- Sets the temperature of a laboratory bath; turned by wet or gloved fingers.
- Shaft: 6 mm, 4.5 over its flat, ending 13 mm above the panel's face. At mid-travel the flat faces down the panel; the dial is laid out for a pointer opposite the flat.
- Between shaft and knob goes a bought D-shaped spring sleeve, 0.3 thick and 6 long, with barbs that bite outward.
- Panel: a printed or sunk dial starts at radius 14 round the shaft. It must stay readable, and the knob must not rub on the face.
- Torque: up to 30 N mm, at the end stops.
- The user must see which mark it points to.
- 4,000 a year.

Light torque and a part that fingers touch suit ABS, injection moulded and parted at the rim.

- The body is 22 mm across and 14 mm high. Twelve ribs bring it to about 23 mm, which gives wet fingers a grip and leaves the dial clear from radius 14. At the rim, 30 N mm needs under 3 N.
- It is hollow, with a skirt of about 1.9 mm between the ribs and a 2 mm top, so that it doesn't sink as a solid knob would. Slight sinks may still show at the ribs, where the wall is 2.5 mm at the rim and 3 mm near the top, and on the top over the hub's 1.6 mm wall. They cost looks only.
- A D-shaped hub hangs from the top and holds the spring sleeve round the shaft. It is 7 mm long for a 6 mm sleeve.
- The inside of the top rests on the shaft's end, which keeps the rim 1 mm off the panel.
- For the mould the body tapers 4 degrees outside, and the ribs 1.6 degrees. A line 0.3 mm deep in the top is the pointer.

CAD program (FreeCAD, mm):

```python
"""Knob. z = 0 is its rim, 1 mm above the panel's face; z points away from the panel."""

import FreeCAD as App
import Part
from FreeCAD import Vector
from math import radians, sqrt, tan

KNOB_D = 22
KNOB_H = 14
KNOB_TOP = 2
HUB_Z = 5
SHAFT_D = 6
SHAFT_FLAT = 1.5
CLIP_T = 0.3
UP = Vector(0, 0, 1)


def post(x, y, d, z0, z1, draft):
    """A round post, of that diameter at z0, which narrows toward z1."""
    high = abs(z1 - z0)
    return Part.makeCone(d / 2, d / 2 - high * tan(radians(draft)), high, Vector(x, y, z0), Vector(0, 0, z1 - z0))


def d_section(less, z):
    """The D section of the 6 mm shaft, 4.5 over its flat, made smaller all round by less; a negative value makes it larger."""
    r = SHAFT_D / 2 - less
    y = less - SHAFT_FLAT
    x = sqrt(r**2 - y**2)
    right, left = Vector(x, y, z), Vector(-x, y, z)
    arc = Part.Arc(right, Vector(0, r, z), left).toShape()
    flat = Part.LineSegment(left, right).toShape()
    return Part.Wire([arc, flat])


def d_post(less, z0, z1, draft):
    """A post of that D section at z0, which narrows toward z1."""
    inset = abs(z1 - z0) * tan(radians(draft))
    return Part.makeLoft([d_section(less, z0), d_section(less + inset, z1)], True, True)


def knob_hollow():
    return post(0, 0, KNOB_D - 3.8, 0, KNOB_H - KNOB_TOP, 4)


def make_knob():
    part = post(0, 0, KNOB_D, 0, KNOB_H, 4)
    rim = [e for e in part.Edges if e.CenterOfMass.z > KNOB_H - 0.01]
    part = part.makeFillet(1, rim)

    rib = Part.makeCone(1.3, 0.95, KNOB_H - 1.5, Vector(KNOB_D / 2 - 0.7, 0, 0))
    ribs = [rib.rotated(Vector(0, 0, 0), UP, 90 + 30 * i) for i in range(12)]
    part = part.multiFuse(ribs).removeSplitter()
    part = part.cut(knob_hollow())

    part = part.fuse(d_post(-1.6 - CLIP_T, KNOB_H - KNOB_TOP, HUB_Z, 1)).removeSplitter()
    # seat of the spring clip
    part = part.cut(d_post(-0.06 - CLIP_T, HUB_Z, KNOB_H - KNOB_TOP, 0.55))

    base = Vector(0, 0, KNOB_H - 0.3)
    ring = Part.makeCylinder(8.5, 0.3, base).cut(Part.makeCylinder(8, 0.3, base))
    pointer = Part.makeBox(0.8, 4.4, 0.3, base + Vector(-0.4, 6 - 2.2, 0))
    return part.cut(ring.fuse(pointer).removeSplitter()).removeSplitter()


result = make_knob()
Part.show(result)
```
